The inclined end plates of our rover are 3.175 mm thick and 265 mm long, and too limp at their narrow middle. Design what stiffens them: one along each side of each plate, on the outer face, so four a year.

Datum is the plate's upper edge and centre line. The plate has six tapped 4-40 holes in a row 58 mm off the centre line, from 13 to 253 mm down, 48 mm apart. A battery up to 100 mm wide lies between the two rows. Each part should be able to take 40 N m, bending the plate's foot inward.

There is a second job. For service the rover lies on its back, and it should rest on the upper ends of these parts. The plates stand at 47° to the deck, and gearbox stubs rise 13 mm above the deck's top face.

Depth away from the plate is what counts, and a stock angle has it without any forming. I take 25.4 x 12.7 x 3.175 mm angle in 6063-T6, sawn to 260 mm and drilled in a jig.

The short leg is the foot. Its six 3.4 mm holes lie 8 mm from the heel, which puts the heel 66 mm from the plate's centre line. The foot's toe then ends 53 mm out, clear of the battery.

The long leg stands 25.4 mm off the plate. Bending alone, with no help from the plate, the angle has a modulus of about 420 mm³ through a screw hole, so 40 N m gives 95 MPa. This alloy yields near 170.

The first hole is 10 mm from the end, so the angle starts 3 mm below the deck's edge. There its tip stands 14 mm above the deck, and the stubs clear the bench by 1 mm.

The part in build123d (millimetres):

```python
"""Stiffener, lying along z: the foot runs along x, toward the plate's centre line, and the leg along y, away from the plate.
The origin is on the heel at mid-length, 133 mm below the plate's upper edge and 66 mm off its centre line."""

from build123d import *

SMALL_CLEAR = 3.4
ANGLE_FOOT = 12.7
ANGLE_LEG = 25.4
ANGLE_WALL = 3.175
ANGLE_L = 260
ANGLE_HOLE_X, ANGLE_PITCH, ANGLE_HOLES = 8, 48, 6
ANGLE_STATIONS = [(k - (ANGLE_HOLES - 1) / 2) * ANGLE_PITCH for k in range(ANGLE_HOLES)]
length = ANGLE_L
stations = ANGLE_STATIONS

with BuildPart() as angle:
    with BuildSketch():
        Rectangle(ANGLE_FOOT, ANGLE_WALL, align=Align.MIN)
        Rectangle(ANGLE_WALL, ANGLE_LEG, align=Align.MIN)
    extrude(amount=length / 2, both=True)
    with Locations(*[Pos(ANGLE_HOLE_X, 0, at) * Rot(90, 0, 0) for at in stations]):
        Hole(SMALL_CLEAR / 2)

result = angle.part
```
